In a gas regulator this part closes the seat from the supply side, and a diaphragm pushes it open. Heights are from the seat's lower face.

- Seal on a PCTFE ring with a 4 mm orifice, its lower edge chamfered 0.5 mm at 45 degrees.
- The diaphragm's underside rests at 12.5 mm and sinks 0.5 mm at most. Leave it 0.1 mm free when shut, so that the valve closes fully.
- Below, the valve bore is 8 mm wide with its floor at -32.5 mm.
- A spring, 6.4 mm outside and 4.4 mm inside, pushes up at -3 mm with 22 N.
- A PTFE damper from -31 to -25.5 mm grips a 4 mm rod.
- The diaphragm's full spring force of 1.2 kN must never rest on this part.
- Pass 8 m³/h of nitrogen from a 15 bar supply.
- Oxygen at 100 bar, 150 bar in proof, no grease.
- 1,500 a year.

Sealing cone, guide and push rod must share one axis, so I turn them as one piece from 316L bar and electropolish it for oxygen and for the damper.

The 45 degree cone matches the seat's chamfer and touches it from 4 to 5 mm in diameter. At proof, at most 15 MPa x 19.6 mm² + 22 N = 317 N rests on 7.1 mm² of projected seat. That is 45 MPa on the PCTFE, to be tested.

The nose is 2.2 mm thick and ends at 12.4 mm. It leaves 8.8 mm² free in the orifice, while the cone opens only about 3.4 mm² at its full 0.4 mm lift, so the nose doesn't throttle the flow. Opening against 100 bar takes at most 196 + 22 = 218 N, if the cone seals at 5 mm, or 57 MPa in the nose.

The 6.4 mm head covers the spring's end. The 4 mm tail passes through spring and damper and ends 0.8 mm above the floor. The diaphragm stops after 0.4 mm of lift, so the poppet never bottoms under the 1.2 kN.

The part in OpenSCAD (millimetres):

```openscad
// Poppet. Its origin is where the seat's face lies when it is shut.

$fn = 96;

EDGE = 0.5;
LAND_Z = 34;
WELL_Z = -11;
SEAT_Z = 21.5;
ORIFICE_D = 4;
SEAT_CONE = 0.5;
POPPET_NOSE_D = 2.2;
POPPET_HEAD_D = 6.4;
POPPET_HEAD_Z = 18.5;
POPPET_TAIL_D = 4;
POPPET_TRAVEL = 0.8;
NOSE_GAP = 0.1;
NOSE_EDGE = 0.3;

POPPET_Z = WELL_Z + POPPET_TRAVEL;

tail_z = POPPET_Z - SEAT_Z;
head_z = POPPET_HEAD_Z - SEAT_Z;
nose_z = LAND_Z - NOSE_GAP - SEAT_Z;

// A (diameter, height) point on the sealing cone.
function cone(d) = [d, SEAT_CONE + (ORIFICE_D - d) / 2];

// A round feature about Z, from (diameter, height) points, closed along the axis.
module revolved(points) {
    rotate_extrude()
        polygon([
            [0, points[0][1]],
            for (p = points) [p[0] / 2, p[1]],
            [0, points[len(points) - 1][1]]
        ]);
}

revolved([
    // tail
    [POPPET_TAIL_D - 2 * EDGE, tail_z],
    [POPPET_TAIL_D, tail_z + EDGE],
    [POPPET_TAIL_D, head_z],
    // head
    [POPPET_HEAD_D, head_z],
    cone(POPPET_HEAD_D),
    cone(POPPET_NOSE_D),
    // nose
    [POPPET_NOSE_D, nose_z - NOSE_EDGE],
    [POPPET_NOSE_D - 2 * NOSE_EDGE, nose_z]
]);
```
